This pinion passes a tiny motor's torque to the first wheel of a servo gearbox. Sizes are in mm, upward from the motor's front face.

- Motor shaft: diameter 0.7, with a flat 0.1 deep from 0.7 to its end at 2.7. The front bearing's boss ends at 0.6.
- Wheel: 47 teeth, module 0.18, 20°, profile shift 0.12, tip diameter 8.96, root diameter 8.13, face from 0.8 to 1.6, on centres of 5.1. The ratio is 47:8.
- Another wheel's underside passes at 3.0 and covers the pinion to within 0.3 of its axis.
- Torque 0.64 mN m stalled; up to 26,000 rpm, reversing often.
- The pinion must neither slip nor creep out of mesh.
- Greased, -10 to 50 °C.
- 200,000 a year.

Eight teeth at module 0.18 would be undercut without a profile shift of at least 0.53. The centres leave 0.8 for the pinion, which clears that and thickens the roots. The tip is 2.0 mm across.

I mould it in PA6, which is tough enough for a press fit with only 0.24 mm between bore and tooth roots. The bore is 0.68 mm, so it grips the shaft by 0.02, and its flat carries the torque. A small cone at the mouth leads the shaft in.

The pinion is 2.0 mm long, although the wheel needs only 0.8. It starts at 0.7 and ends at 2.7, just 0.3 below the wheel that passes over it. If it creeps up, it meets that wheel before it can leave the mesh.

The gate lies in a 0.3 mm dimple on top, behind the bore's flat, so that its stub stays clear of the wheel above.

CAD program (build123d, mm):

```python
"""Motor pinion. Pressed on the flat of the motor's shaft; it reaches up under the wheel that passes over it, so it can't creep out of mesh.

z = 0 on its underside, 0.7 above the motor's front face.
"""

from collections import namedtuple
from math import acos, cos, degrees, pi, radians, sin, tan
from build123d import *

SEAM_BREAK = 0.08
LEAD_IN = 0.3
Mesh = namedtuple("Mesh", "module pinion wheel centres pinion_shift pinion_tip_d wheel_tip_d pinion_fillet wheel_fillet")
MESH_1 = Mesh(0.18, 8, 47, 5.1, 0.8, 2.0, 8.96, 0.35, 0.45)  # motor to the first wheel
PRESSURE_ANGLE, TIP_CLEARANCE = 20, 0.2  # degrees; modules, as is the height of every root fillet
PINION_L = 2.0
DIMPLE_DEPTH = 0.3
PINION_DIMPLE_X, PINION_DIMPLE_D = 0.6, 1.1  # on top of the motor's pinion, so that its gate's stub clears the wheel above
MOTOR_SHAFT_D = 0.7
MOTOR_SHAFT_FLAT = 0.1
PINION_GRIP = 0.02
UP = (Align.CENTER, Align.CENTER, Align.MIN)
DOWN = (Align.CENTER, Align.CENTER, Align.MAX)


def one_flat(diameter, depth, z=0.0):
    """A circle with one flat of that depth, which faces +X."""
    with BuildSketch(Plane.XY.offset(z)) as plan:
        Circle(diameter / 2)
        with Locations((diameter - depth, 0)):
            Rectangle(diameter, diameter, mode=Mode.SUBTRACT)
    return plan.sketch


def involute(angle):
    return tan(angle) - angle


def polar(radius, angle):
    return radius * cos(radians(angle)), radius * sin(radians(angle))


def gear_outline(module, teeth, shift, tip_d, root_d, root_fillet, backlash, first_tooth):
    """Involute spur teeth with fully rounded roots; one tooth points along first_tooth."""
    alpha, pitch = radians(PRESSURE_ANGLE), 360 / teeth
    pitch_r = module * teeth / 2
    base_r, tip_r, foot_r = pitch_r * cos(alpha), tip_d / 2, root_d / 2 + root_fillet * module
    thickness = module * (pi / 2 + 2 * shift * tan(alpha)) - backlash

    def half_angle(r):
        return degrees(thickness / (2 * pitch_r) + involute(alpha) - involute(acos(min(base_r / r, 1))))

    radii = [foot_r + (tip_r - foot_r) * k / 7 for k in range(8)]
    with BuildSketch() as plan:
        with BuildLine():
            for middle in (first_tooth + k * pitch for k in range(teeth)):
                rising = [polar(r, middle - half_angle(r)) for r in radii]
                falling = [polar(r, middle + half_angle(r)) for r in reversed(radii)]
                Spline(rising)
                ThreePointArc(rising[-1], polar(tip_r, middle), falling[0])
                Spline(falling)
                ThreePointArc(falling[-1], polar(root_d / 2, middle + pitch / 2), polar(foot_r, middle + pitch - half_angle(foot_r)))
        make_face()
    return plan.sketch


def root_d(mesh, mate_tip_d):
    return 2 * (mesh.centres - TIP_CLEARANCE * mesh.module) - mate_tip_d


def pinion_outline(mesh, toward):
    """A mesh's pinion, with a tooth toward its wheel."""
    return gear_outline(mesh.module, mesh.pinion, mesh.pinion_shift, mesh.pinion_tip_d, root_d(mesh, mesh.wheel_tip_d), mesh.pinion_fillet, 0, toward)


bore_d = MOTOR_SHAFT_D - PINION_GRIP
with BuildPart() as pinion:
    extrude(pinion_outline(MESH_1, 90), PINION_L)
    extrude(one_flat(bore_d, MOTOR_SHAFT_FLAT), PINION_L, mode=Mode.SUBTRACT)
    Cone(bore_d / 2 + SEAM_BREAK, bore_d / 2 - MOTOR_SHAFT_FLAT, LEAD_IN, align=UP, mode=Mode.SUBTRACT)
    with Locations((PINION_DIMPLE_X, 0, PINION_L)):
        Cone(PINION_DIMPLE_D / 2 - DIMPLE_DEPTH, PINION_DIMPLE_D / 2, DIMPLE_DEPTH, align=DOWN, mode=Mode.SUBTRACT)

result = pinion.part
```
